This piece holds a tilting camera head of about 3 kg on a turning pan shaft. The shaft ends in a 48 mm flange with four M5 threads on a 37 mm circle and a 13 mm bore, from which a 3.6 mm cable comes up and goes round one side to the head. The tilt axis lies 56 mm above the flange. On it, two stub shafts with 17.46 mm shanks and 34 mm flanges come in from outside, each with three M3 screws on a 26 mm circle. The head is 100 mm wide at the axis, its underside sweeps a radius of 44 mm, and its flanks leave 54 mm for supports. It stands in rain and snow. 200 a year.

Two supports and a base make a U, which I fold from one 4 mm aluminium sheet and powder-coat. The legs stand 102 mm apart inside, 1 mm clear of the head on each side. They are 50 mm wide at the foot and 36 mm at the top, so they stay within the head's recesses. The base ends 52 mm below the axis, 8 mm clear of the chin.

Folding can't bring two holes exactly into line, so the 17.5 mm seats are reamed together afterwards. The M3 threads are cut straight into the 4 mm sheet.

A slot 7 mm wide runs from the 16 mm middle hole through the base and up one leg. The cable lies in it, and water drains out. This leaves 43 mm of leg. If 30 N push sideways on that leg alone, 30 × 52 / (43 × 4² / 6) gives 14 MPa.

The part in FreeCAD (millimetres):

```python
"""Yoke. The tilt axis is x, and heights count from it: the pan shaft's flange lies at z = -56."""

import FreeCAD as App
import Part
from FreeCAD import Vector
from math import cos, radians, sin

KING_PCD = 37
PAN_Z = 1320
TILT_Z = 1376
YOKE_IN, YOKE_T, YOKE_W, TRUNNION_PCD = 51, 4, 50, 26
FEED_SLOT = (7, -41)
X, Y, Z = Vector(1, 0, 0), Vector(0, 1, 0), Vector(0, 0, 1)


def circle_of(pcd, count, start=0):
    return [(pcd / 2 * cos(radians(start + 360 * k / count)), pcd / 2 * sin(radians(start + 360 * k / count))) for k in range(count)]


def both_sides(half):
    return [*half, *[(-u, v) for u, v in reversed(half)]]


def block(xs, ys, zs):
    return Part.makeBox(xs[1] - xs[0], ys[1] - ys[0], zs[1] - zs[0], Vector(xs[0], ys[0], zs[0]))


def rounded(shape, radius, way, z):
    """Fillet the straight edges that run along way at height z."""
    edges = [e for e in shape.Edges
             if abs(e.CenterOfMass.z - z) < 1e-6 and abs(e.tangentAt(e.FirstParameter).dot(way)) > 0.999]
    return shape.makeFillet(radius, edges)


YOKE_DROP = TILT_Z - PAN_Z
YOKE_TOP, YOKE_TOP_R = 18, 17
YOKE_LEG = [(YOKE_W / 2, -YOKE_DROP - 1), (YOKE_W / 2, -YOKE_DROP + 12), (18, -20), (18, YOKE_TOP)]

half = YOKE_IN + YOKE_T

# folded sheet, with an inner bend radius of one thickness
outside = block((-half, half), (-YOKE_W / 2, YOKE_W / 2), (-YOKE_DROP, YOKE_TOP))
outside = rounded(outside, 2 * YOKE_T, Y, -YOKE_DROP)
inside = block((-YOKE_IN, YOKE_IN), (-YOKE_W / 2 - 1, YOKE_W / 2 + 1), (YOKE_T - YOKE_DROP, YOKE_TOP + 1))
inside = rounded(inside, YOKE_T, Y, YOKE_T - YOKE_DROP)
yoke = outside.cut(inside)

# outline of the legs, seen along x
corners = [Vector(-half, y, z) for y, z in both_sides(YOKE_LEG)]
leg = Part.Face(Part.makePolygon(corners + corners[:1])).extrude(X * (2 * half))
yoke = yoke.common(rounded(leg, YOKE_TOP_R, X, YOKE_TOP))

# trunnion holes, through both legs
cuts = [Part.makeCylinder(17.5 / 2, 2 * half, Vector(-half, 0, 0), X)]
for y, z in circle_of(TRUNNION_PCD, 3, 90):
    cuts.append(Part.makeCylinder(3 / 2, 2 * half, Vector(-half, y, z), X))

# floor
cuts.append(Part.makeCylinder(16 / 2, YOKE_T, Vector(0, 0, -YOKE_DROP), Z))
cuts.append(block((-half, 0), (-FEED_SLOT[0] / 2, FEED_SLOT[0] / 2), (-YOKE_DROP, FEED_SLOT[1])))  # it drains the hole too
for x, y in circle_of(KING_PCD, 4, 45):
    cuts.append(Part.makeCylinder(5.5 / 2, YOKE_T, Vector(x, y, -YOKE_DROP), Z))

for tool in cuts:
    yoke = yoke.cut(tool)

result = yoke.removeSplitter()
Part.show(result)
```
